- The front of a bag former's mouth. Flat film 320 wide comes over it from behind and turns down its outside; the piece must keep the film's margins spread.
- Datum: dose axis, level with the piece's lower edge.
- Lower edge stands on a funnel of 1.2 sheet: outside 178 wide, 40 in front of the axis, front corners radius 68.
- A band 3 thick surrounds the funnel's top 20, flush with its edge. The piece is welded to it too, and the step is blended to a ramp for the film.
- The rear half of the mouth joins at both sides. The seam runs from 89 out and 33 behind the axis at the bottom to 122 out and 60 behind at 79 up, where the rear half's rim begins.
- Film arrives from a rod 183 up and 70 behind the axis.
- Side panels leave 280 of width.
- Film pull: 100 N at a jam.
- Food contact, frequent washing.
- Yearly need: 500.

The film needs a low place to turn in the middle and high places to hold its margins apart. The rim therefore starts level at a neck 8 high, climbs at about 50° and eases into wing tips 79 high. The neck also ties both wings into one piece.

The front stays almost upright while the corners open out as cones. The wings end 244 apart over the outside, 18 clear of each panel.

The sheet is 1.2 stainless 304, equal to the funnel edge it is butted to. All surfaces are flats or cones, so a laser-cut blank can be stepped on the brake along fanned lines. As an open half it clears the punch, and its side seams lie on flats.

The weak spot is the unhemmed rim with its shallow neck. I estimate yield from about 128 N, against the 100 N of a jam; this is to be tested.

A square rim would score the film and could cut hands at washing. Both its edges are therefore rounded to radius 0.6, half the sheet, and polished. This is done after the rear half is welded on, so that the round runs unbroken across the seams; the model leaves it to the polisher and shows the rim square.

The part in build123d (millimetres):

```python
"""Shoulder front."""

# The rim is drawn square: both its edges are rounded to radius 0.6 in polishing, for film and hands. All other edges are welded, and stay square

from build123d import *

SKIN = 1.2
UPPER = (178, 40, 100, 68, 62)  # at the funnel's edge, outside: width, front and back from the axis, front and back corner radius
MOUTH = (268, 43, 150, 108, 75)  # at the top of the back wall, before the rim is cut
SHOULDER_HEIGHT = 108
NECK = (0, 8)
WING_TURN = (70, 40)
WING_TIP = (119, 79)
RIM_SLOPES = (0, 50, 15)  # at those three points


def section(size, z):
    width, front, back, front_radius, back_radius = size
    with BuildSketch(Plane.XY.offset(z)) as outline:
        with Locations((0, -front)):
            Rectangle(width, front + back, align=(Align.CENTER, Align.MIN))
        fillet(outline.vertices().group_by(Axis.Y)[0], front_radius)
        fillet(outline.vertices().group_by(Axis.Y)[-1], back_radius)
    return outline.sketch.face()


def cone(lower, upper, height):
    """Flats and cone corners between two sections."""
    # Cone corners are formed in small steps along fanned lines and drawn smooth
    return loft([section(lower, 0), section(upper, height)], ruled=True)


def wall(body, shape=None, keep=None):
    """A body's faces without its ends and cuts; or their front or back half, with seams up the middle of the side flats."""
    faces = body.faces().filter_by(lambda face: face.bounding_box().min.Z < 0.01 and face.normal_at().Z > -0.9)
    if keep:
        low, high = ((back - back_radius - front + front_radius) / 2 for _, front, back, front_radius, back_radius in shape[:2])
        seam = Plane((0, low, 0), z_dir=(0, -shape[2], high - low))
        faces = [part for face in faces for part in split(face, seam, Keep.BOTH).faces() if (seam.to_local_coords(part.center()).Z > 0) == (keep == "front")]
    return Shell(faces)


SHOULDER = (UPPER, MOUTH, SHOULDER_HEIGHT)


def shoulder():
    """The film comes over the neck, the two wings spread its margins, and the back wall leads the dose into the funnel."""
    level, steep, easing = (Vector(1, 0).rotate(Axis.Z, slope) for slope in RIM_SLOPES)
    tip_z, back_y, above = WING_TIP[1], MOUTH[2] + SKIN, SHOULDER_HEIGHT + SKIN
    side_y = MOUTH[2] - MOUTH[4]
    with BuildPart() as flare:
        add(cone(*SHOULDER))
        with BuildSketch(Plane.YZ):
            with BuildLine():
                Bezier((side_y, tip_z), ((side_y + back_y) / 2, tip_z), (back_y, SHOULDER_HEIGHT))
                Polyline((back_y, SHOULDER_HEIGHT), (back_y, above), (-back_y, above), (-back_y, tip_z), (side_y, tip_z))
            make_face()
        extrude(amount=MOUTH[0], both=True, mode=Mode.SUBTRACT)
        with BuildSketch(Plane.XZ.offset(-side_y)):
            with BuildLine():
                Spline(NECK, WING_TURN, tangents=(level, steep))
                Spline(WING_TURN, WING_TIP, tangents=(steep, easing))
                Line(WING_TIP, (0, tip_z))
                mirror(about=Plane.YZ)
            make_face()
        extrude(amount=MOUTH[0], mode=Mode.SUBTRACT)
    return flare.part


shell = wall(shoulder(), SHOULDER, "front")
thickness = -SKIN

with BuildPart() as formed:
    add(Solid.thicken(shell, thickness))

result = formed.part
```
